A hand-moved desktop arm needs an upright between its turning base and its shoulder servo. Heights are from the base servo's horn face, which looks up.
- Below: horn 16 mm across and 3 mm thick, four blunt M2 × 6 tapping screws on a 12 mm circle, driven from above.
- Above: a servo case 20 mm wide and 23 mm deep stands tail down, its tail at 106 mm and its level output axis at 130.5 mm. It takes M2 screws at 108 mm, 8 mm to each side, front and back.
- A fork swings ±105° round that servo, so nothing may hold the case higher than about 117 mm. The fork's inner faces lie 14.5 mm in front of the column's axis and 16.3 mm behind it.
- The fixed leg of a 1.2 mm wire spring comes straight down, 20.5 mm in front of the column's axis and 5.2 mm to its left, seen from the front, ending at 97.5 mm. It must be trapped.
- Two flat bus leads, each 4.4 mm wide, run side by side along the back.
- Bending moment 1.7 N·m. An ordinary straight driver must reach every screw.
- 100 a year, indoors.

The horn screws sit under a tall post, so access shapes this piece. Four flutes run its whole length in line with them, 5.4 mm wide at the root, and a straight driver goes down each one. At the top they split the seat into four prongs round the servo.

The body tapers from a nearly round 29.4 mm to 25 × 28 mm. With the flutes taken out, the foot still has about 20,000 mm⁴, so 1.7 N·m gives some 1.2 MPa. That is low enough to print it upright in PLA, with the load across the layers, and the seat then needs no support.

A rim 1.2 mm deep round the horn centres the foot, with 0.1 mm a side. The seat is 10 mm deep and ends at 116 mm. The spring's leg enters a 1.6 mm hole in a front lug, whose underside slopes steeply enough to print freely. A saddle across the rear flute gives a cable tie something to press the leads on.

The model, in build123d:

```python
"""Shoulder column."""

import math
from build123d import *

SHOULDER_Z = 166.5  # table to J2, the shoulder servo's output axis
SERVO_W = 20
SERVO_L = 34
SERVO_D = 23
SERVO_NOSE = 9.5  # output axis to the near end
SERVO_TAIL = SERVO_L - SERVO_NOSE
SERVO_MID = SERVO_L / 2 - SERVO_NOSE  # output axis to the middle of the case
CASE_PITCH = (16, 30)
CASE_HOLES = [(i * CASE_PITCH[0] / 2, j * CASE_PITCH[1] / 2 - SERVO_MID) for j in (-1, 1) for i in (-1, 1)]
TAIL_HOLES = CASE_HOLES[:2]
HORN_D = 16
HORN_T = 3
HORN_PCD = 12
HORN_HEIGHT = SERVO_D + HORN_T
CLEAR_D = 2.4
CLOSE_D = 2.1  # drilled, where the screws clock a link on its horn or a servo on its flange
PILOT_GAP = 0.1
RIM_H = 1.2
HORN_PLATE = 3.6  # under the heads of the horn screws, whose ends then stay 0.6 off the case behind the 3 mm horn
SEAT_GAP, CLAMP_GAP = 0.2, 0.1  # a side: round a servo, and where its screws draw the seat's walls onto it
LEAD_IN = 0.5
SEAT_Y = 14  # outer face of a servo's seat, inside a fork
SEAT_DEPTH = 10
PLATE_T = 10
COLUMN_Z = PLATE_T + HORN_HEIGHT
FOOT_D = 30
FOOT_SECTION, HEAD_SECTION = (29.4, 29.4, 14.4), (25, 2 * SEAT_Y, 3)  # across, along the next axis, corner radius
FLUTE_AT, FLUTE_R, FLUTE_MOUTH = 6.3, 2.7, 10
SHOULDER_LUG = (-8.5, -2.5, 23, 24.8, 34.5)  # x from, x to, reach, top and foot below J2
SHOULDER_LUG_SLOPE = 17  # height of the slope under it
SADDLE_T, SADDLE_L = 3, 8  # across the rear flute, under a tie
COIL_START, LEG_PLAY = 20.5, 0.4
SHOULDER_SPRING = dict(d=1.2, r=5.2, fixed=33, start=180, wind=6 * 360 + 110, moving=10, pitch=1.25, free=50)
SHOULDER_TIE_Z = 77.5


def block(x, y, z, mode=Mode.ADD):
    """A box between two values on each axis."""
    with Locations((sum(x) / 2, sum(y) / 2, sum(z) / 2)):
        Box(abs(x[1] - x[0]), abs(y[1] - y[0]), abs(z[1] - z[0]), mode=mode)


def outline(points, radius=0):
    with BuildSketch(mode=Mode.PRIVATE) as sketch:
        with BuildLine():
            Polyline(*points, close=True)
        make_face()
        if radius:
            fillet(sketch.vertices(), radius)
    return sketch.sketch


def flutes(mouth, at):
    """Four flutes in line with the horn screws, a mouth wide at that radius."""
    flare = (mouth / 2 - FLUTE_R) / (at - FLUTE_AT)
    with BuildSketch(mode=Mode.PRIVATE) as one:
        with BuildLine():
            lean = math.atan(flare)
            x, y = FLUTE_AT - FLUTE_R * math.sin(lean), FLUTE_R * math.cos(lean)
            far = (at + 4, y + flare * (at + 4 - x))
            ThreePointArc((x, y), (FLUTE_AT - FLUTE_R, 0), (x, -y))
            Polyline((x, -y), (far[0], -far[1]), far, (x, y))
        make_face()
    return [one.sketch.rotate(Axis.Z, 90 * k) for k in range(4)]


def horn_holes(plane, depth):
    """Close holes for the four screws of an XL330 horn."""
    with BuildPart(mode=Mode.PRIVATE) as holes:
        with BuildSketch(plane):
            with PolarLocations(HORN_PCD / 2, 4):
                Circle(CLOSE_D / 2)
        extrude(amount=depth)
    return holes.part


def horn_foot(z, d):
    """A round foot on the XL330 horn whose face lies at z; its rim is the pilot."""
    bore, low = HORN_D / 2 + PILOT_GAP, z - RIM_H
    with BuildPart(mode=Mode.PRIVATE) as foot:
        with BuildSketch(Plane.XZ) as section:
            add(outline([(0, z), (bore, z), (bore, low), (d / 2, low), (d / 2, z + HORN_PLATE), (0, z + HORN_PLATE)]))
            chamfer(section.vertices().group_by(Axis.Y)[0], 0.4)
        revolve(axis=Axis.Z)
        add(horn_holes(Plane.XY.offset(z), HORN_PLATE), mode=Mode.SUBTRACT)
    return foot.part


def leg_hole(spring, x, y, z):
    """Mouth and diameter of the hole that traps the fixed leg of a spring whose axis lies at x."""
    return (x - spring["r"] + LEG_PLAY / 2, -y, z), spring["d"] + LEG_PLAY


SHOULDER_LEG_HOLE = leg_hole(SHOULDER_SPRING, 0, COIL_START, SHOULDER_Z - COLUMN_Z - SHOULDER_LUG[3])


def column_section(z, length):
    """Width, depth and corner radius of a column at z above its foot."""
    t = min((z - HORN_PLATE) / (length - SERVO_TAIL - HORN_PLATE), 1)
    return [a + (b - a) * t for a, b in zip(FOOT_SECTION, HEAD_SECTION)]


def column(length, ties):
    """A fluted column from a horn to the next servo, whose axis lies at that length, with ties at those heights."""
    floor = length - SERVO_TAIL
    with BuildPart(mode=Mode.PRIVATE) as part:
        for z, size in ((HORN_PLATE, FOOT_SECTION), (floor, HEAD_SECTION)):
            with BuildSketch(Plane.XY.offset(z)):
                RectangleRounded(*size)
        loft(ruled=True)
        with BuildSketch(Plane.XY.offset(floor)):
            RectangleRounded(*HEAD_SECTION)
        extrude(amount=SEAT_DEPTH)
        chamfer(part.edges().group_by(Axis.Z)[-1], 0.8)
        # Seat of the XL330 case, with a lead-in
        with BuildSketch(Plane.XY.offset(floor)):
            Rectangle(SERVO_W + 2 * SEAT_GAP, SERVO_D + 2 * CLAMP_GAP)
        extrude(amount=SEAT_DEPTH, mode=Mode.SUBTRACT)
        chamfer(part.faces().sort_by(Axis.Z)[-1].inner_wires()[0].edges(), LEAD_IN)
        # The flutes let a driver reach the horn screws, and leave four prongs round the servo
        with BuildSketch(Plane.XY.offset(HORN_PLATE)):
            add(flutes(FLUTE_MOUTH, SEAT_Y))
        extrude(amount=length, mode=Mode.SUBTRACT)
        add(horn_foot(0, FOOT_D))
        # Saddles that the ties press the leads on, clear of the driver's way
        for z in ties:
            face = column_section(z + SADDLE_L / 2, length)[1] / 2
            inner = SERVO_D / 2 + CLAMP_GAP + LEAD_IN if z > floor else face - SADDLE_T
            block((-FLUTE_MOUTH / 2 - 0.3, FLUTE_MOUTH / 2 + 0.3), (inner, face), (z - SADDLE_L / 2, min(z + SADDLE_L / 2, floor + SEAT_DEPTH - 0.8)))
        with BuildSketch(Plane.XZ):
            with Locations([(x, length + y) for x, y in TAIL_HOLES]):
                Circle(CLEAR_D / 2)
        extrude(amount=SEAT_Y, both=True, mode=Mode.SUBTRACT)
    return part.part


length = SHOULDER_Z - COLUMN_Z
x0, x1, reach, top, foot = SHOULDER_LUG
with BuildPart() as part:
    add(column(length, [SHOULDER_TIE_Z]))
    # Lug with a hole for the fixed leg of the shoulder spring, on a slope that needs no support
    with BuildPart() as lug:
        with BuildSketch(Plane.YZ.offset(x0)):
            add(outline([(3 - SEAT_Y, length - top), (-reach, length - top), (-reach, length - foot), (3 - SEAT_Y, length - foot - SHOULDER_LUG_SLOPE)]))
        extrude(amount=x1 - x0)
        fillet([e for e in lug.edges() if e.center().Y < 2.9 - SEAT_Y], 0.6)
    mouth, d = SHOULDER_LEG_HOLE
    with Locations(mouth):
        CounterSinkHole(d / 2, d / 2 + LEAD_IN, foot, 90)

result = part.part
```
